- Limits how far a crawler track can pitch on its fixed stub axle: 20° each way.
- Datum: the axle's centre line. The axle is 160 in diameter here and does not turn. It is of 42CrMo4, quenched and tempered.
- Two stop plates, 38 thick, pitch with the track. At 20° each way their faces stand 65 to the side of a line through the axle, and begin 91 out along it.
- A bronze flange of 195 diameter runs against the arm's outboard face.
- At assembly the arm passes through a round-ended window, 385 high and 215 wide.
- Torque: 90 kNm standing, 135 kNm in a bump, either way.
- Submerged, with sand, and protected by aluminium anodes.
- Eight are wanted each year.

The torque is taken as a pair of forces, so the arm has two opposite teeth and puts no side load on the axle. Each tooth is 130 wide, to meet the stops' faces, and the arm is 344 long, which clears the window. Contact runs from 91 to 160 out, on average 125, so a bump puts 135 / 0.25 = 540 kN on each tooth.

In 38.1 mm S355 plate the tooth's root, 45 from that force, sees 540,000 × 45 / (38.1 × 130²/6) = 226 MPa, and shear is 109.

A disc of 205 between the teeth backs the whole bronze flange and leaves 5 a side in the window. The hole is 160.4, to slip over the axle. The arm is cut from plate and welded through its full thickness: 135 kNm at 80 mm radius then puts 88 MPa on the weld. With square edges 0.2 off the axle, no weld would get through 38 mm, so each edge of the hole has a bevel of 35°, 18 deep, and the 2 left between them is gouged out from the second side. The bevels open the hole to 186 at each face, which leaves nearly 10 of the disc round the weld. The outboard weld is then machined flush, since the bronze flange runs over it. The axle's steel cracks beside a cold weld, so both parts are preheated to about 300 °C and cooled slowly. That still leaves it hard there, and hydrogen from the anodes' protection would crack it in the sea, so the welded joint is tempered at about 600 °C, to 350 HV at most, before it is machined. Corner radii of 12 help it through the window's round ends.

The model, in OpenSCAD:

```openscad
/* Pitch arm. Welded through, on the stub axle. A quarter of the vehicle, 61 kN, under the sprocket or the idler is 90 kNm on the stops, and a bump
makes it 135 kNm. Each tooth then bears 540 kN, at 226 MPa of bending and 109 of shear. */

$fn = 360;

T38 = 38.1;
SLIP = 0.4;  // round the axle, on the diameter
COLLAR_D = 195;
AXLE_D = 160;
STOP_TOOTH = 130;
STOP_REACH = 172;
BEVEL_WIDTH = 12.6;  // 35 degrees, for the weld to the axle
BEVEL_DEPTH = 18;
eps = 0.01;

module rectangle_rounded(width, height, r) {
    offset(r = r)
        square([width - 2 * r, height - 2 * r], center = true);
}

// Bevelled from both faces; the outboard weld is machined flush
module bevelled_bore() {
    root = (AXLE_D + SLIP) / 2;
    mouth = root + BEVEL_WIDTH;
    face = T38 / 2;
    land = face - BEVEL_DEPTH;
    rotate_extrude()
        polygon([
            [0, -face - eps],
            [mouth, -face - eps],
            [mouth, -face],
            [root, -land],
            [root, land],
            [mouth, face],
            [mouth, face + eps],
            [0, face + eps]
        ]);
}

difference() {
    linear_extrude(height = T38, center = true)
        union() {
            circle(r = COLLAR_D / 2 + 5);
            rectangle_rounded(STOP_TOOTH, 2 * STOP_REACH, 12);
        }
    bevelled_bore();
}
```
